Design the outer skin for the front end of an outdoor robot. It lies on a 3 mm steel plate, 416 mm wide, that reaches from 1.5 to 270 mm above the belly. Seen from outside, with x from the middle and z from the belly, it carries:
- two lamps, 200 by 34 mm, centred at x ±160, z 22, with M4 screws at x ±80 and ±185 and leads at x ±130, each through a rubber grommet in the plate, whose lip is 21.4 mm across and stands 2 mm out;
- a stop button for a 22 mm panel hole at x 66, z 178, whose nut has 27 mm flats; the plate has a 36 mm hole there;
- a camera at x -60, z 190, with a 12 mm body behind its flange and M4 screws 52 mm to each side.

It sees rain, mud and a hand's push on the button. One goes on each robot, 40 a year.

The steel plate behind does the structural work, so this is a flat 1.5 mm sheet of 5052, which stands weather well. It is laser cut to 536 by 275 mm with 6 mm corners. The width comes from the lamps: they reach to x ±260, and the sheet goes 8 mm further, so that they lie on metal over their whole length.

The stop button is clamped to this sheet alone, in a 22.5 mm hole. Its nut is 31 mm over the corners and passes the plate's 36 mm hole, so the button can be fitted before the panel goes on. Lamp leads get 23 mm holes, which leave 0.8 mm all round the grommets' lips, and the camera 13 mm. The lips stand 0.5 mm past the sheet, and the lamps squeeze the rubber by that much as their screws draw them down.

Four 5.5 mm holes at x ±192, z 70 and 256, take M5 screws into the plate. The outline's edges are broken by 0.3 mm, as people touch this end.

The part in CadQuery (millimetres):

```python
"""Front panel, drawn flat: x across from the middle, y up from the belly (the brief's z), z outward from the steel plate."""

import cadquery as cq

BELLY_Z = 860
EAVES_Z = 1132
PANEL_T = 1.5
END_PANEL_Y = 268
STOP_AT, CAMERA_AT = (66, 1038), (-60, 1050)  # across from the middle, and height over the ground
LAMP_Y = 160
LAMP_Z = 882
EDGE_BREAK = 0.3
CLEAR = {3: 3.4, 4: 4.5, 5: 5.5, 6: 6.6, 8: 9, 10: 11, 12: 13.5}


def grid(xs, ys):
    return [(x, y) for x in xs for y in ys]


def both(value):
    return (-value, value)


LAMP_HOLE = 20
END_SCREWS = grid(both(192), (70, 256))
LAMP_SCREWS, LAMP_LEADS = (grid([side * (LAMP_Y + x) for side in (-1, 1) for x in xs], [LAMP_Z - BELLY_Z]) for xs in ((-80, 25), (-30,)))
FITTING_SCREWS = {"Camera": grid(both(52), [0])}
FITTINGS = {"Camera": (CAMERA_AT, 12)}  # place, and diameter of the body behind the flange, whose hole is 1 larger
FRONT_END = ("Camera",)


def on_panel(at, spots=((0, 0),)):
    return [(at[0] + p[0], at[1] - BELLY_Z + p[1]) for p in spots]


rounds = [(END_SCREWS, CLEAR[5]), (LAMP_SCREWS, CLEAR[4]), (LAMP_LEADS, LAMP_HOLE + 3), (on_panel(STOP_AT), 22.5)]  # IEC 60947 hole for the stop button
for name in FRONT_END:
    at, body_d = FITTINGS[name]
    rounds += [(on_panel(at), body_d + 1), (on_panel(at, FITTING_SCREWS[name]), CLEAR[4])]

sheet = (
    cq.Workplane("XY", origin=(0, -2, 0))
    .box(2 * END_PANEL_Y, EAVES_Z - BELLY_Z + 3, PANEL_T, centered=(True, False, False))
    .edges("|Z")
    .fillet(6)
    .faces("|Z")
    .edges()
    .chamfer(EDGE_BREAK)
    .faces(">Z")
    .workplane(origin=(0, 0, 0))
)
for spots, d in rounds:
    sheet = sheet.pushPoints(spots).hole(d)

result = sheet
```
